When a robot's finger bends at the knuckle, this small link makes the end segment curl with it. It connects a 2.5 mm shaft fixed in the palm with a 2 mm pin in the end segment; taking the shaft as datum, the pin is 38.0 mm away. The link runs down the middle of the finger, between walls 11 mm apart; at the pin it lies in a slot in the end segment, 2.1 mm wide. With the finger stretched, the 2 mm hinge pin between the segments comes within 3.2 mm of the line joining the two centres. Both ends swing to and fro with every note. With the fingertip on a key, the pull stays below 200 N even when the finger's drive stalls. The hand works indoors and dry, and 160 links are needed a year.

The pull is small, so the hinge pin sets the shape. A bar 2.6 mm wide passes it with 3.2 - 1.3 - 1.0 = 0.9 mm to spare. The ends widen to eyes of 4.9 and 4.4 mm, which leaves about 1.2 mm of steel round each hole.

I cut the link by laser from 1.5 mm stainless 304. At 200 N the weakest section, through an eye, has 2 × 1.2 × 1.5 = 3.6 mm² and sees about 56 MPa, so thicker sheet would only take room in the finger. In the end segment's slot, 1.5 mm leaves (2.1 - 1.5) / 2 = 0.3 mm on each side.

A laser-cut edge is too rough for a pivot that moves with every note. The eyes are therefore drilled and reamed, to 2.53 and 2.03 mm, which gives 0.03 mm of play on the pins. Tumbling takes off the burrs.

The part in CadQuery (millimetres):

```python
"""Curl link."""

import math
import cadquery as cq

X = cq.Vector(1, 0, 0)


def sin(degrees):
    return math.sin(math.radians(degrees))


def cos(degrees):
    return math.cos(math.radians(degrees))


def polar(r, angle, z=0.0):
    return cq.Vector(r * cos(angle), r * sin(angle), z)


KNUCKLE_PIN = 2.5
PIN = 2
PIN_PLAY = 0.03
PROXIMAL = 38
ANCHOR = 6
ANCHOR_ANGLE = 45
HEEL = 5.2
HEEL_ANGLE = -50
CURL_LINK_THICK, CURL_LINK_WIDE, CURL_LINK_RIM = 1.5, 2.6, 1.2


def curl_link_length():
    return (polar(ANCHOR, ANCHOR_ANGLE) - (X * PROXIMAL + polar(HEEL, HEEL_ANGLE))).Length


def curl_link_eyes():
    return [(0, KNUCKLE_PIN), (curl_link_length(), PIN)]


def make_curl_link():
    link = cq.Workplane("XY").rect(curl_link_length(), CURL_LINK_WIDE, centered=(False, True)).extrude(CURL_LINK_THICK)
    for x, pin in curl_link_eyes():
        eye = cq.Workplane("XY").center(x, 0).circle(pin / 2 + CURL_LINK_RIM).extrude(CURL_LINK_THICK)
        link = link.union(eye)
    for x, pin in curl_link_eyes():
        link = link.faces(">Z").workplane(origin=(x, 0, CURL_LINK_THICK)).hole(pin + PIN_PLAY)
    return link


result = make_curl_link()
```
